Above each wheel of a field robot, a flat head plate with two side cheeks bridges the tyre. Its outboard end is open. A piece is wanted that ties the cheeks together there and covers the end of a cable guard.

Datum: underside of the head plate, above the wheel's middle; x outboard, y along the tyre, z up.
- Head plate ends at x = 90
- Cheeks: inner faces at y = ±110, lower edges at z = -37
- Cable guard: a trough 136 mm wide and 16 mm deep under the head plate, ending at x = 82
- Tyre: radius 340 about z = -372, and about 328 at x = 84 to 90; it must never touch
- No wheel load; knocks of 500 N from stones and stubble
- Mud and rain; 20 needed a year

A flat plate welded on three sides does both jobs. It is laser cut from 6 mm S355, which fits the 8 mm between the guard and the head plate's end, and it is powder coated with the leg.

The plate is 220 mm wide, to fill the space between the cheeks, and 37 mm deep at its ends, level with their lower edges. A straight lower edge at that depth would stand at 335 mm above the axle, inside the tyre's 340 mm circle and only 7 mm from the lugs below it. So the edge arches up, with a 200 mm radius at the crown, and leaves 18 mm of depth in the middle. That still covers the 16 mm trough.

The closest points are the arch's two feet, 7 mm outside the full tyre circle and about 19 mm from the lugs that pass directly below. The arch costs nothing extra on the laser.

CAD program (CadQuery, mm):

```python
"""Leg skirt, drawn flat: x runs along the tyre, y up and z outboard.

The origin is the middle of the top edge, halfway through the thickness; on the leg it lies at x = 87, y = 0, z = 0 of the brief's datum.
"""

import cadquery as cq

LEG_W = 240
CHEEK_T = 10
SKIRT_T = 6
SKIRT_H = 37

half = LEG_W / 2 - CHEEK_T

plate = (
    cq.Workplane("XY")
    .polyline([
        (-half, 0),
        (half, 0),
        (half, -SKIRT_H),
        (half - 20, -SKIRT_H),
        (0, -8),
        (20 - half, -SKIRT_H),
        (-half, -SKIRT_H),
    ])
    .close()
    .extrude(SKIRT_T / 2, both=True)
    .edges("|Z")
    .edges(cq.selectors.NearestToPointSelector((0, -8, 0)))
    .fillet(200)
)

result = plate
```
